This shaft carries the driven roller of a noodle machine and passes half its torque on to a second roller. Positions are from the roller's middle.

- Roller: two discs with 20 H7 bores, from 68 to 78.2 mm on each side. They must drive without keys.
- Bearings: 20 mm bushes from 78.5 to 93.5 mm on each side.
- Right: a driving gear, bore 18 mm, hub from 95 to 113 mm, with a 6 x 6 x 18 key. A flat cover with a 5.5 mm hole lies at 113.2 mm and has to be held there.
- Left: a coupling gear, bore 14 mm, hub from 97 to 111 mm, with a 5 x 5 x 14 key. It must be kept on, yet come off for service.
- Torque: 25 N m in rolling. In a jam, 100 N m enters at the right and 50 N m leaves at the left.
- Wiped and oiled, in flour dust. 20,000 a year.

Everything goes on from the ends, so the diameters step down outward from a 22 mm middle, whose shoulders stop the discs at 68 mm. I turn it from C45, mill the keyseats and grind the seats.

The disc seats are 20.04 mm, 0.013 to 0.047 mm tight in their bores. The journals beside them are 19.94 mm, so the discs slide over them freely before they press. The gear seats are 17.97 mm on the right and 13.9 mm on the left, with shoulders at 95 and 97 mm.

Both keyseats run out at the shaft's ends. For an 18 mm key, the right one's round inner end would reach in to 92 mm, 1.5 mm under the bush, where its edges would scrape the bronze and carry flour in. So that end stops at 94 mm, 0.5 mm clear of the bush, which is more than the roller's 0.3 mm of end play. This takes a 6 x 6 x 16 key, from 97 to 113 mm, and I ask for it to be bought in place of the 6 x 6 x 18. In a jam the shorter key presses on the gear's keyway with about 280 MPa, where 18 mm would give 250, so the jam test must cover it too. The right end has an M5 thread 13 mm deep for the cover's screw. The left end has a 12 mm groove for an E-clip; it lies beyond the gear and carries no torque.

The left seat is the weakest. Counting only the 10.9 mm round under its keyseat, 50 N m gives about 195 MPa, close to C45's yield in shear. The jam case must be tested.

CAD program (CadQuery, mm):

```python
"""Rear shaft."""

import cadquery as cq

LEFT, RIGHT = SIDES = -1, 1
RUN, SLIP, SINTER_SLIP = 0.06, 0.03, 0.1  # off a running shaft, off a seat in a reamed bore, and in a sintered one
PRESS = 0.04
BREAK, POINT = 0.5, 0.3  # on turned ends; a drill's point, in diameters
GEAR_X, GEAR_W = 101, 12
COUPLING_X = 97
COUPLING_BORE = 14
COUPLING_HUB_L = 14
WHEEL_BORE = 18
WHEEL_HUB_L = 18
KEYS = {COUPLING_BORE: (5, 3, 2.3, 14), WHEEL_BORE: (6, 3.5, 2.8, 16)}  # DIN 6885 key, depth in shaft and hub, length; 16 keeps the right seat clear of the bush
CLIPS = {12: (23, 1.3), 8: (16, 1)}  # DIN 6799 groove: outside, thickness
CLIP = 12
CLIP_PLAY = 0.05
CLIP_END = 3
HUB_PLAY = 0.2  # between a gear and its E-clip or cover
COVER_SCREW_D = 5
COVER_TAP = 13
ROLLER_L = 150
DISC_T = 7
DISC_BORE = 20
SHAFT_D = 22
REAR_JOURNAL_D = 20
FLANGE_T = 3
END_PLAY = 0.3
FRAME_X = 81.5
ROLLER_SHOULDER, DISC_X = FRAME_X - FLANGE_T - END_PLAY, ROLLER_L / 2 - DISC_T
DISC_SEAT_END = ROLLER_SHOULDER - BREAK
WHEEL_X, COVER_X = GEAR_X + GEAR_W - WHEEL_HUB_L, GEAR_X + GEAR_W + HUB_PLAY
COUPLING_CLIP = COUPLING_X + COUPLING_HUB_L + HUB_PLAY
REAR_GEARS = {
    LEFT: (COUPLING_BORE, SINTER_SLIP, COUPLING_X, COUPLING_CLIP),
    RIGHT: (WHEEL_BORE, SLIP, WHEEL_X, COVER_X),
}


def turned(steps, edge=BREAK):
    """A stepped round of (diameter, from, to), with both ends chamfered."""
    part = cq.Workplane("XY")
    for d, start, end in steps:
        part = part.union(cq.Workplane("XY", origin=(0, 0, start)).circle(d / 2).extrude(end - start))
    return part.faces("<Z or >Z").edges().chamfer(edge)


def clip_end(d, groove, at, side):
    """The steps of a shaft's end from the face that its E-clip bears on."""
    width = CLIPS[groove][1] + CLIP_PLAY
    return [(groove, side * at, side * (at + width)), (d, side * (at + width), side * (at + CLIP_END))]


def roller_shaft(journal, gears):
    """gears: for each side, its bore, the play in it, and where its seat begins and ends. The left one has an E-clip."""
    steps = [(SHAFT_D, -DISC_X, DISC_X)]
    for side, (bore, play, shoulder, end) in gears.items():
        steps += [
            (DISC_BORE + PRESS, side * DISC_X, side * DISC_SEAT_END),
            (journal - RUN, side * DISC_SEAT_END, side * shoulder),
            (bore - play, side * shoulder, side * end),
        ]
    part = turned(steps + clip_end(COUPLING_BORE - SINTER_SLIP, CLIP, COUPLING_CLIP, LEFT))
    for side, (bore, _, _, end) in gears.items():
        width, depth, _, length = KEYS[bore]
        keyway = (
            cq.Workplane("YZ", origin=(bore / 2 - depth, 0, side * end))
            .slot2D(2 * (length + HUB_PLAY) + width, width, 90)
            .extrude(bore)
        )
        part = part.cut(keyway)
    return part


def tapped(d, depth, drill, drill_depth):
    """A blind tapped hole down from the origin, with the drill's point."""
    return (
        cq.Workplane("XZ")
        .polyline([
            (0, 0),
            (d / 2, 0),
            (d / 2, -depth),
            (drill / 2, -depth),
            (drill / 2, -drill_depth),
            (0, -drill_depth - POINT * drill),
        ])
        .close()
        .revolve(360, (0, 0, 0), (0, 1, 0))
    )


cover_hole = tapped(COVER_SCREW_D, COVER_TAP, 4.2, COVER_TAP + 2).translate((0, 0, COVER_X))

result = roller_shaft(REAR_JOURNAL_D, REAR_GEARS).cut(cover_hole)
```
